Two of these hold a 115 g camera module under a drone, and let the user take it off with bare fingers. Positions are across from the centre plane and up from the aircraft's soles.

- Module walls: 2 mm thick, inner faces at ±25, tops at 5.2. Each has two slots 2.1 mm wide, one for each clip, open above, down to -2.
- Aircraft: belly underside at 5.5; its rim is 31 mm from the centre, with a ledge on top at 10.5. Room above the ledge: 2.8 mm wide.
- Foam pads glued to the clips' bars, 600 mm² in all seen from above: the belly squeezes them by 1.3 mm, so they press the module down.
- Release: squeeze both sides; movement must be limited so that nothing breaks.
- Behind the foremost wall slot lies a battery, and the rear clip must also stop its shoulder at -21.8 across, between 1.6 and 5.2 high, reaching 3 mm or more forward.
- Jolts: 5 g.
- Both positions take the same part. At most 100,000 a year, probably far fewer.

The clip must bend each time the module comes off, so I mould it in unfilled PA6, which stands repeated flexing better than a glass-filled grade.

It is a flat profile 2 mm thick that drops into the wall slots. These are open above, and the module's weight pulls the walls down off the clip, so it must be glued in, with its faces roughened first and the necks kept free of glue. A bar 11.2 mm deep ties the two walls together. Outside each wall a prong hangs on a neck 1.5 mm thick and about 4.5 mm long. Its hook laps the ledge by 1.2 mm. The ledge pushes up outboard of the neck's middle, which turns the hook inward, so load tightens it.

The finger tab reaches down to -15 and meets the wall after 3.4 mm. By the levers, 9.5 to 16, the hook would then move 2 mm, but the prong, 2 mm square, takes about 30 % of the travel by bending, which leaves 1.4; 1.2 is needed. The neck's strain at the stop is about 2.5 %, or 3.5 % if the prong stayed straight.

At 5 g each of the four hooks carries 1.4 N, and the foam, at some 5 kPa, adds up to 0.8 N. The glue in each slot holds the 1.4 N on about 25 mm², which is under 0.1 MPa. A lug 6 mm long stops the battery at the rear clip; on the front clip it is idle, which is the price of using one part twice.

The part in FreeCAD (millimetres):

```python
"""Body clip, drawn lying flat: x runs across from the centre plane, y up from the aircraft's soles, and the lug points forward, toward -z."""

import math
import FreeCAD as App
import Part
from FreeCAD import Vector

WALL = 1.3
DRAFT = 0.75
WAIST = 31
BELLY_SEAM = 10.5
LAMINATE = 2
FRAME_Y = 25
FRAME_TOP = 5.2
CLIP = 2
CLIP_FOOT = -6
CLIP_NOTCH = -2
CLIP_HOOK = 1.2
BLOCK_CELL = (26.5, 48.5, 17.5)


def outline(points, w=0):
    """A wire from corners (u, v) or (u, v, radius)."""
    corners = []
    for a, b, c in zip([points[-1], *points], points, [*points[1:], points[0]]):
        p, radius = Vector(b[0], b[1], w), b[2] if len(b) > 2 else 0
        if not radius:
            corners.append((p,))
            continue
        back, on = ((Vector(q[0], q[1], w) - p).normalize() for q in (a, c))
        half = back.getAngle(on) / 2
        run = radius / math.tan(half)
        corners.append((p + back * run, p + (back + on).normalize() * (radius / math.sin(half) - radius), p + on * run))
    edges = []
    for corner, following in zip(corners, [*corners[1:], corners[0]]):
        if len(corner) == 3:
            edges.append(Part.Arc(*corner).toShape())
        if (following[0] - corner[-1]).Length > 1e-5:
            edges.append(Part.LineSegment(corner[-1], following[0]).toShape())
    return Part.Wire(edges)


def across(half):
    """A cross section from its starboard half."""
    return [*half, *[(-p[0], *p[1:]) for p in half[::-1]]]


def rect(u0, u1, v0, v1, radius=0):
    return [(u0, v0, radius), (u1, v0, radius), (u1, v1, radius), (u0, v1, radius)]


def prism(u0, u1, v0, v1, radius, w0, w1, draft=DRAFT):
    """A rounded rectangle extruded from w0 to w1; it narrows on the way by the draft."""
    inset = abs(w1 - w0) * math.tan(math.radians(draft))
    start = outline(rect(u0, u1, v0, v1, radius), w0)
    end = outline(rect(u0 + inset, u1 - inset, v0 + inset, v1 - inset, radius - inset), w1)
    return Part.makeLoft([start, end], True, True)


PRONG, PRONG_NECK, PRONG_TAB = (WAIST + 0.3, WAIST + 2.3), (0.2, 1.7), (30.4, -15)
FRAME_OUTSIDE = FRAME_Y + LAMINATE + 0.05
CLIP_OUTLINE = across([(FRAME_Y - 0.05, CLIP_FOOT, 0.5), (FRAME_Y - 0.05, CLIP_NOTCH), (FRAME_OUTSIDE, CLIP_NOTCH), (FRAME_OUTSIDE, CLIP_FOOT, 0.5), (FRAME_OUTSIDE + WALL, CLIP_FOOT, 0.5),
                       (FRAME_OUTSIDE + WALL, PRONG_NECK[0] - 1.1, 0.4), (FRAME_OUTSIDE - 0.3, PRONG_NECK[0] - 1.1, 0.5), (FRAME_OUTSIDE - 0.3, PRONG_NECK[0], 0.5), (PRONG[0], PRONG_NECK[0], 0.5),
                       (PRONG[0], PRONG_TAB[1] + 4), (PRONG_TAB[0], PRONG_TAB[1] + 1.5), (*PRONG_TAB, 0.5), (PRONG[1], PRONG_TAB[1], 1), (PRONG[1], BELLY_SEAM + 3, 0.4), (PRONG[0] + 0.3, BELLY_SEAM + 3),
                       (WAIST - CLIP_HOOK, BELLY_SEAM + 0.5), (WAIST - CLIP_HOOK, BELLY_SEAM), (PRONG[0], BELLY_SEAM), (PRONG[0], PRONG_NECK[1], 0.5), (FRAME_OUTSIDE - 0.3, PRONG_NECK[1], 0.5),
                       (FRAME_OUTSIDE - 0.3, FRAME_TOP, 0.5)])

clip = Part.Face(outline(CLIP_OUTLINE)).extrude(Vector(0, 0, CLIP))
lug = prism(0.1 - FRAME_Y, 2.3 - BLOCK_CELL[1] / 2, 1.6, FRAME_TOP, 0.5, 0, -6)  # the battery's shoulder stops on this lug

result = clip.fuse(lug).removeSplitter()
Part.show(result)
```
